Both ends of a gantry's bridge must advance together although one motor drives them. A shaft across the machine links the two belts; 150 a year.

Positions along x from the machine's middle:
- Ball bearings of 8 mm bore at -382.5, 1.5 and 382.5.
- Belt pulleys, pitch radius 11.46, with teeth centred at ±402.9 and hubs from 389 to 396.5 on both sides.
- A driven pulley with its hub from 18.2 to 25.7. All hubs have 8 mm bores and M4 set screws.
- Frame plates at ±410, which the shaft must not touch.
- The motor brings up to 1.9 N m, and turns at up to 333 rpm. With the load at one end of the bridge, nearly all of it may go to one belt.
- The two belts may then differ by 0.5 mm at most.

Twist decides here, not strength. With all 1.9 N m going to the farther pulley, 415 mm of 8 mm shaft twists by 1900 x 415 / (80,000 x 402) = 0.025 rad, which moves the belt by 0.28 mm. A 6 mm shaft would give 0.89, over the limit. With the load shared evenly, 950 N mm twists 415 mm of shaft on one side and 371 mm on the other, and the ends differ by only 0.015 mm. The torsional stress is 19 MPa.

Hardened and ground shafting comes with the fit that bearings and pulleys need, so the part is cut to 818 mm, 1 mm short of each frame plate, and keeps one diameter throughout.

A set screw on a hard round shaft slips. I have three flats ground, each as long as a hub, 7.5 mm, and 0.5 deep. All lie on the same side, so one setting does for the three.

The part in OpenSCAD (millimetres):

```openscad
// Cross shaft, drawn along z, which is the machine's x; z = 0 is the machine's middle.

$fn = 96;

SIDES = [-1, 1];  // left, right

FLAT = 0.5;
PULLEY_FACE = 10.3;
PULLEY_CHEEK = 1.2;
BIG_PULLEY_HUB_L = 7.5;
BEARING_608 = [8, 12.5, 22, 7];
SPACER_L = 3;

TEETH_MIDDLE = BIG_PULLEY_HUB_L + PULLEY_CHEEK + PULLEY_FACE / 2;

SHAFT_X = 409;
BRACKET_T = 10;
BRACKET_X = 381;
MOTOR_PULLEY_X = -2;
MOTOR_BELT_X = MOTOR_PULLEY_X + TEETH_MIDDLE;
SHAFT_PULLEYS = concat(
    [for (s = SIDES) [s * (BRACKET_X + BRACKET_T / 2 + SPACER_L), s]],
    [[MOTOR_BELT_X + TEETH_MIDDLE, -1]]
);  // end of the hub, way to the teeth
SHAFT_FLATS = [
    for (p = SHAFT_PULLEYS)
        let (end = p[0] + p[1] * BIG_PULLEY_HUB_L)
            [min(p[0], end), max(p[0], end)]
];

function both(half) = [-half, half];

module block(xs, ys, zs) {
    translate([xs[0], ys[0], zs[0]])
        cube([xs[1] - xs[0], ys[1] - ys[0], zs[1] - zs[0]]);
}

module disc(d, zs) {
    translate([0, 0, zs[0]])
        cylinder(d = d, h = zs[1] - zs[0]);
}

module shaft() {
    difference() {
        disc(BEARING_608[0], both(SHAFT_X));
        for (zs = SHAFT_FLATS)
            block([BEARING_608[0] / 2 - FLAT, BEARING_608[0]], both(BEARING_608[0]), zs);
    }
}

shaft();
```
